We need the sliding pin that ends a robot's turn about its vertical axis. It is pushed along a straight guide at the rear of the base, so that the robot can go a little past half a turn each way.

Heights are from the machined face under the guide. The guide is 33 mm thick. Its slot is 56 mm wide up to 10 mm and 36 mm wide above that, with round ends. The pin travels 95 mm either way.

A rubber buffer of 44 mm diameter, centred at 58 mm, pushes it along the slot with up to 40 kN. Between 48 and 68 mm, a turning ring comes within 22 mm of the slot's centre line. The pin must not tip out or jam in iron dust and coolant. Forty a year.

The pin has to slide freely, yet take 40 kN well above its guide. A round shank with a wider round foot does both, and is turned in one piece from tempered 42CrMo4 bar.

The foot is 55.6 mm across and 9.6 high, and the shank 35.6 across. That leaves 0.4 mm of play in each part of the slot. The foot reaches nearly 10 mm under the guide on both sides of the slot, so the pin can't tip out.

The load acts 25 mm above the guide's top. The shank there sees 40,000 × 25 / 4430 = 226 MPa. Mild steel of 235 MPa would be at its limit before any blow. The tempered steel yields at about 650.

The pin is 80 mm high, level with the top of the buffer, so it backs the buffer's full height. Its side stays 4 mm clear of the turning ring. The edges are broken by 0.5 mm and the surface is blackened.

CAD program (build123d, mm):

```python
"""Trailing stop."""

from collections import namedtuple
from build123d import *

LEAD_IN = 0.5
DOG_D = 36
DOG_H = 80
DOG_FOOT = (56, 10)
DOG_PLAY = 0.4


def spin(profile, at=Plane.XY, mode=Mode.ADD, blend=None, arc=360):
    """Revolves the points (radius, height) about the plane's normal. blend: {index of a corner: its radius}."""
    face = Face(Wire.make_polygon([Vector(p) for p in profile]))
    for k, r in (blend or {}).items():
        face = face.fillet_2d(r, [face.vertices().sort_by_distance((*profile[k], 0))[0]])
    return revolve(Plane(at.origin, x_dir=at.x_dir, z_dir=-at.y_dir) * face, Axis(at.origin, at.z_dir), arc, mode=mode)


Turned = namedtuple("Turned", "outside inside blend", defaults=((), None))


def stepped(start, *steps, inside=False):
    """The profile (radius, z) of diameters that each run up to a z, with the edges broken."""
    way, points = -1 if inside else 1, []
    for k, (d, end) in enumerate(steps):
        first, last = k == 0 or way * (d - steps[k - 1][0]) > 2.2 * LEAD_IN, k == len(steps) - 1 or way * (d - steps[k + 1][0]) > 2.2 * LEAD_IN
        points += [(d / 2 - way * LEAD_IN, start), (d / 2, start + LEAD_IN)] if first else [(d / 2, start)]
        points += [(d / 2, end - LEAD_IN), (d / 2 - way * LEAD_IN, end)] if last else [(d / 2, end)]
        start = end
    return points


def turn(shape, at=Plane.XY):
    """Revolves a turned shape. A bore that doesn't run through ends at radius 0."""
    low, high, inside = shape.outside[0][1], shape.outside[-1][1], list(shape.inside)
    inside = ([] if inside and inside[0][1] == low else [(0, low)]) + inside + ([] if inside and inside[-1][1] == high else [(0, high)])
    spin([*shape.outside, *inside[::-1]], at, blend=shape.blend)


DOG = Turned(stepped(0, (DOG_FOOT[0] - DOG_PLAY, DOG_FOOT[1] - DOG_PLAY), (DOG_D - DOG_PLAY, DOG_H)))

with BuildPart() as dog:
    turn(DOG)

result = dog.part
```
